A solar tracker's tilt strut pushes on a fork, which is screwed to the back of the frame's cross bar. Four M5 button-head screws come from the front, through the bar, into the fork. The bar is a hollow steel tube, 40 x 15 mm with 3 mm walls and 3 mm corners, and the screws would press on its front wall alone. Design a part that goes under their heads.

From the middle of the bar's front face, the screws stand 26 mm to each side along the bar, and 10 mm above and below its centre line. The heads are 9.5 mm across.

The fork's step takes the thrust along the frame. What is left is the crosswise share, 4,200 N x sin 16° = 1,160 N, acting 52 mm below the bar's centre line. It levers the fork about the bar's lower edge and pulls on the upper two screws with about 1,160 x 35 / 27 / 2 = 750 N each. Outdoor use; 2,000 a year.

Between the screws the bar is hollow, so four separate heads would each press on a small patch of a 3 mm wall. One plate under all four spreads their tightening force, and the 750 N from the strut, over a larger area of the front wall.

The plate is 38 mm wide. It covers the flat of the bar out to where the side walls begin, and these can carry the force to the back. It still stays 1 mm inside the bar's edges, so nothing sticks out. At 82 mm long it reaches 15 mm past the screws at each end.

Mild steel, 3 mm thick, is enough for this and doubles the thickness under the heads. The part is flat, so it is laser-cut with its four 5.5 mm holes in the same cut, and powder coated against rust. The corners are rounded to 2 mm.

The model, in CadQuery:

```python
"""Fork plate."""

import cadquery as cq

FORK_PLATE = (82, 38, 3)
FORK_SCREWS = [(x, u) for x in (-26, 26) for u in (-10, 10)]
CLEAR = {2: 2.4, 3: 3.4, 4: 4.5, 5: 5.5, 6: 6.6, 8: 9}  # ISO 273 medium

result = (
    cq.Workplane("XY")
    .box(*FORK_PLATE, centered=(True, True, False))
    .edges("|Z")
    .fillet(2)
    .faces(">Z")
    .workplane(origin=(0, 0, 0))
    .pushPoints(FORK_SCREWS)
    .hole(CLEAR[5])
)
```
